The fast end of a toy's gearbox: this double gear takes the motor's pinion and drives the next wheel. Two per toy, so 100,000 a year.
- Motor pinion: acetal, module 0.4, 11 teeth, profile shift +0.3, 7.4 mm away. Step down 26:11.
- Next wheel: acetal, module 0.4, 35 teeth, shift −0.3, 9.0 mm away.
- It turns on a fixed steel pin of 1.5 mm between two walls 7.0 apart. From the motor-side wall, the pinion spans 0.35 to 3.55 and the next wheel 3.8 to 6.6.
- The motor runs at up to 7,700 rpm and stalls at 2.2 mN m.
- Greased once, for life; it should be quiet.

Centre distances and ratio settle the teeth: a 26-tooth wheel and a 10-tooth pinion, both module 0.4. What remains is material and widths. Both partners are acetal, so this gear is PA6, because unlike plastics wear and squeak less on each other. Injection moulding forms both toothings in one piece, so they cannot slip apart.

At stall the pinion carries 2.2 × 26 / 11 = 5.2 mN m, or 2.6 N at its 2 mm pitch radius. Over the 2.8 mm of face in mesh, with a form factor of 0.25, that is about 9 MPa, light for nylon.

The pinion has a shift of +0.3, which thickens its roots, and the wheel −0.3; roots are rounded. The wheel is 2.8 mm wide, the pinion 3.65, long enough to cover its partner. A low hub of 3.6 mm keeps the wheel's face off the wall. Overall length is 6.7 mm, 0.15 play at each end; the bore is 1.62 mm.

CAD program (FreeCAD, mm):

```python
"""First gear. z = 0 is the end of its hub, 0.15 off the motor-side wall, and z runs toward the other wall."""

import math
import FreeCAD as App
import Part
from FreeCAD import Vector

STAGES = [(0.5, 10, 38), (0.5, 10, 34), (0.4, 10, 35), (0.4, 11, 26)]  # module, pinion, wheel, from the axle back
SHIFT, BACKLASH, ROOT_R = 0.3, 0.1, 0.3  # shift and root radius in modules
CASE_T = 1.6
CASE_H = 8.6
GEAR_PLAY = 0.15
GEAR_HUB = 0.25
GEAR_FACE = 2.8
GEAR_L = CASE_H - CASE_T - 2 * GEAR_PLAY
PIN_D = 1.5


def gear_teeth(module, teeth, pinion, z0, z1):
    """Involute teeth of 20 degrees. A wheel has a tooth toward +x, a pinion a gap toward -x."""
    shift, pitch, angle = (SHIFT if pinion else -SHIFT), module * teeth / 2, math.radians(20)
    base, root, tip = pitch * math.cos(angle), pitch + module * (shift - 1.25), pitch + module * (shift + (0.9 if pinion else 1))
    thick = module * (math.pi / 2 + 2 * shift * math.tan(angle)) - (0 if pinion else BACKLASH)

    def involute(a):
        return math.tan(a) - a

    def half(r):
        return thick / (2 * pitch) + involute(angle) - involute(math.acos(min(base / r, 1)))

    def at(r, a):
        return Vector(r * math.cos(a), r * math.sin(a), z0)

    radii = [root, (max(root, base) + tip) / 2, tip]
    step, edges = 2 * math.pi / teeth, []
    for k in range(teeth):
        mid = k * step + (math.pi + step / 2 if pinion else 0)
        up = [at(r, mid - half(r)) for r in radii]
        down = [at(r, mid + half(r)) for r in radii[::-1]]
        edges += [
            Part.Arc(*up).toShape(),
            Part.LineSegment(up[2], down[0]).toShape(),
            Part.Arc(*down).toShape(),
            Part.LineSegment(down[2], at(root, mid + step - half(root))).toShape(),
        ]
    solid = Part.Face(Part.Wire(edges)).extrude(Vector(0, 0, z1 - z0))

    # upright edges at the foot of the teeth
    feet = [
        e for e in solid.Edges
        if abs(e.Vertexes[0].Z - e.Vertexes[-1].Z) > 0.01
        and math.hypot(e.Vertexes[0].X, e.Vertexes[0].Y) < root + 0.01
    ]
    return solid.makeFillet(ROOT_R * module, feet)


def teeth(stage, pinion, z0, z1):
    module, small, large = STAGES[stage]
    return gear_teeth(module, small if pinion else large, pinion, z0, z1)


def bore(d, z0, z1, lead=0.2):
    """A through hole with a lead-in at each end."""
    hole = Part.makeCylinder(d / 2, z1 - z0, Vector(0, 0, z0))
    return hole.multiFuse([
        Part.makeCone(d / 2 + lead, d / 2, lead, Vector(0, 0, z0)),
        Part.makeCone(d / 2, d / 2 + lead, lead, Vector(0, 0, z1 - lead)),
    ])


stage = 3

gear = Part.makeCylinder(3.6 / 2, GEAR_HUB)
gear = gear.multiFuse([
    teeth(stage, False, GEAR_HUB, GEAR_HUB + GEAR_FACE),
    teeth(stage - 1, True, GEAR_HUB + GEAR_FACE, GEAR_L),
])
gear = gear.cut(bore(PIN_D + 0.12, 0, GEAR_L, 0.15))

result = gear.removeSplitter()
Part.show(result)
```
